- Frame of a ball screw slider: carries the guide rail, joins two end housings 778 mm apart, bolts to the machine. 3,000 a year.
- Datum: drive end, mid-plane, mounting face.
- Machine: M6 bolts from above, rows ±38, five at 150 pitch from 60; 6 mm pins at 75 and 645, 36 off centre.
- Rail 30 x 9 x 750, underside 7 up, nineteen M4 at 40 pitch from 16. It must go in from above.
- Carriage, entered from the end: 50 wide from 10 up, 63 wide from 12 to 26.5, 50 wide to 39, then tapering to a 30 neck that leaves through the top.
- A 40 mm steel band lies on top at 53.5, held by magnet strips 3.5 x 1.5.
- Housings: screws at (±37, 9), M5 far and M4 drive; M4 also at (±25.5, 47), drive end; 3 mm dowels at (±27, 4).
- Magnetic switches: groove 4 wide, 10 up.
- Load 30 kg; end stops 3.5 kN.

The section is the same over 778 mm, so it is extruded in 6063-T6, then milled, drilled and anodised.

It is an open channel. Up to 31 mm it is 90 wide, and the M6 heads sit on these ledges; above, it narrows to 62 so that the heads clear. The inside recess stops at ±32.5, which clears the carriage by 1 mm and leaves 2.2 mm of wall beside the bolt holes.

The top slot is 32 wide: 1 mm each side of the neck, and wide enough for the rail and the cutter of its seat. The seat carries 0.4 mm of stock, because an extruded face isn't straight enough for a rail. It is milled 30.5 wide with one flank as the datum, so the rail is pushed against that side and has 0.5 mm free on the other.

Pockets beside the slot take the magnet strips flush. Thickened upper corners hold the drive end's upper threads.

The part in build123d (millimetres):

```python
"""Body. x runs from the far end, so the brief's datum, the drive end, lies at x = 778; y = 0 is the mid-plane and z rises from the mounting face."""

import math
from functools import cache
from build123d import *

THREADS = {2.5: (0.45, 2.05, 2.9), 3: (0.5, 2.5, 3.4), 4: (0.7, 3.3, 4.5), 5: (0.8, 4.2, 5.5), 8: (1.25, 6.8, 9)}
DRILL_POINT = 140
DOWEL_D = 3
DOWEL_DEPTH = 5.5
PIN_D, PIN_SLOT = 6, 7  # H9 hole and slot for the user's 6 mm pins
BODY_L, BODY_W, BODY_H = 778, 90, 53.5
UPPER_W, LEDGE_Z = 62, 31
TOP_CHAMFER, LEDGE_CHAMFER, FOOT_CHAMFER = 4, (2, 3.5), 0.5
GROOVE_Z, GROOVE_MOUTH, GROOVE_FLOOR, GROOVE_DEPTH = 10, 4, 5, 2.4  # for magnetic switches
OPENING_W, LIP_Z, CAVITY_W, FLOOR_Z = 32, 49.5, 56, 4.5
RECESS_Y, RECESS_Z = 32.5, 27.5  # the ledges stay solid under the heads of the base bolts
HAUNCH_Y, HAUNCH_Z, PORT_R = 23, 8, 4.5
LOWER_PORTS = [(side * 37, 9) for side in (-1, 1)]
UPPER_PORTS = [(side * 25.5, 47) for side in (-1, 1)]
BODY_DOWELS = [(side * 27, 4) for side in (-1, 1)]
PORT_THREAD, FAR_PORT_THREAD = 11.5, 14  # M4 at the drive end; M5 at the far end, where two screws take the end stop's load
BODY_ENDS = [(0, -1, LOWER_PORTS, 5, FAR_PORT_THREAD), (BODY_L, 1, LOWER_PORTS + UPPER_PORTS, 4, PORT_THREAD)]
BASE_HOLE_D, BASE_ROWS, BASE_PITCH, BASE_END, BASE_COUNT = 6.6, 76, 150, 60, 5  # for M6 bolts
BASE_XS = [BODY_L - BASE_END - k * BASE_PITCH for k in range(BASE_COUNT)]
BASE_PIN_X, BASE_SLOT_X, BASE_PIN_Y, BASE_PIN_DEPTH = BASE_XS[0] - 15, BASE_XS[-1] + 15, 36, 6
STRIP_W, STRIP_T = 3.5, 1.5  # seal magnets
RAIL_W = 30
RAIL_L = 750
RAIL_PITCH = 40
RAIL_COUNT = 19
RAIL_X = BODY_L - 1 - RAIL_L / 2  # it runs out to the drive end, where the blocks are entered in full view
RAIL_Z, SHOULDER_Z, PAD_W = 7, 9, 38
SEAT_W, SEAT_STOCK = 30.5, 0.4
RAIL_XS = [(k - (RAIL_COUNT - 1) / 2) * RAIL_PITCH for k in range(RAIL_COUNT)]
ON_BASE = (Align.CENTER, Align.CENTER, Align.MIN)


def slope(degrees):
    return math.tan(math.radians(degrees))


def both_sides(half):
    """A closed outline from its +X half."""
    return half + [(-x, y) for x, y in reversed(half) if x]


def corners_at(sketch, points):
    return [v for v in sketch.vertices() if any(math.hypot(v.X - x, v.Y - y) < 0.01 for x, y in points)]


def turned(profile):
    """A solid of revolution about Z from (radius, z) points."""
    with BuildPart() as part:
        with BuildSketch(Plane.XZ):
            Polygon(*profile, align=None)
        revolve(axis=Axis.Z)
    return part.part


def drill_depth(size, thread):
    """The tap drill runs three pitches past the thread."""
    return thread + 3 * THREADS[size][0]


@cache
def blind_hole(d, depth, core=None, core_depth=None):
    """A hole from z = 0 downward, with the smaller drilled hole and the drill's point under it."""
    core, core_depth = core or d, core_depth or depth
    step = [(d / 2, -depth), (core / 2, -depth)] if core < d else []
    return turned([(0, 0), (d / 2, 0), *step, (core / 2, -core_depth), (0, -core_depth - core / 2 / slope(DRILL_POINT / 2))])


def tapped_hole(size, thread):
    return blind_hole(size, thread, THREADS[size][1], drill_depth(size, thread))


def facing(point, direction):
    """A place whose Z points out of a face."""
    return Plane(origin=point, z_dir=direction).location


def body_section():
    """The extrusion: an open channel, recessed under its two ledges."""
    side, upper, cavity, opening = BODY_W / 2, UPPER_W / 2, CAVITY_W / 2, OPENING_W / 2
    port_y, port_z = UPPER_PORTS[1]
    port_corner = (port_y - PORT_R, port_z - PORT_R)
    recess = [(cavity, RECESS_Z), (RECESS_Y, RECESS_Z), (RECESS_Y, HAUNCH_Z)]
    half = [
        (side - FOOT_CHAMFER, 0), (side, FOOT_CHAMFER),
        (side, GROOVE_Z - GROOVE_MOUTH / 2), (side - GROOVE_DEPTH, GROOVE_Z - GROOVE_FLOOR / 2),
        (side - GROOVE_DEPTH, GROOVE_Z + GROOVE_FLOOR / 2), (side, GROOVE_Z + GROOVE_MOUTH / 2),
        (side, LEDGE_Z - LEDGE_CHAMFER[1]), (side - LEDGE_CHAMFER[0], LEDGE_Z), (upper, LEDGE_Z),
        (upper, BODY_H - TOP_CHAMFER), (upper - TOP_CHAMFER, BODY_H),
        (opening + STRIP_W, BODY_H), (opening + STRIP_W, BODY_H - STRIP_T), (opening, BODY_H - STRIP_T), (opening, LIP_Z),
        (port_corner[0], LIP_Z), port_corner, (cavity, port_corner[1]),
        *recess, (HAUNCH_Y, HAUNCH_Z), (HAUNCH_Y, FLOOR_Z), (PAD_W / 2, FLOOR_Z), (PAD_W / 2, SHOULDER_Z),
        (RAIL_W / 2 - SEAT_STOCK, SHOULDER_Z), (RAIL_W / 2 - SEAT_STOCK, RAIL_Z + SEAT_STOCK),
    ]
    with BuildSketch() as section:
        Polygon(*both_sides(half), align=None)
        fillet(corners_at(section, both_sides([port_corner])), PORT_R)
        fillet(corners_at(section, both_sides([(port_corner[0], LIP_Z), (cavity, port_corner[1]), *recess,
                                               (HAUNCH_Y, FLOOR_Z), (PAD_W / 2, FLOOR_Z), (HAUNCH_Y, HAUNCH_Z)])), 1)
    return section.sketch


with BuildPart() as part:
    with BuildSketch(Plane.YZ):
        add(body_section())
    extrude(amount=BODY_L)
    # Rail seat; its +y flank is the rail's datum
    with BuildSketch(Plane.XY.offset(RAIL_Z)):
        with Locations((BODY_L / 2, (RAIL_W - SEAT_W) / 2)):
            Rectangle(BODY_L, SEAT_W)
    extrude(amount=SHOULDER_Z - RAIL_Z, mode=Mode.SUBTRACT)
    with Locations(*[(RAIL_X + x, 0) for x in RAIL_XS]):
        Cylinder(4 / 2, RAIL_Z, align=ON_BASE, mode=Mode.SUBTRACT)
    # Base holes, locating hole and slot
    with Locations(*[(x, s * BASE_ROWS / 2) for x in BASE_XS for s in (-1, 1)]):
        Cylinder(BASE_HOLE_D / 2, LEDGE_Z, align=ON_BASE, mode=Mode.SUBTRACT)
    with BuildSketch():
        with Locations((BASE_PIN_X, BASE_PIN_Y)):
            Circle(PIN_D / 2)
        with Locations((BASE_SLOT_X, BASE_PIN_Y)):
            SlotOverall(PIN_SLOT, PIN_D)
    extrude(amount=BASE_PIN_DEPTH, mode=Mode.SUBTRACT)
    # Housing screws and dowels
    for x, out, ports, size, depth in BODY_ENDS:
        with Locations(*[facing((x, y, z), (out, 0, 0)) for y, z in ports]):
            add(tapped_hole(size, depth), mode=Mode.SUBTRACT)
        with Locations(*[facing((x, y, z), (out, 0, 0)) for y, z in BODY_DOWELS]):
            add(blind_hole(DOWEL_D, DOWEL_DEPTH + 1), mode=Mode.SUBTRACT)

result = part.part
```
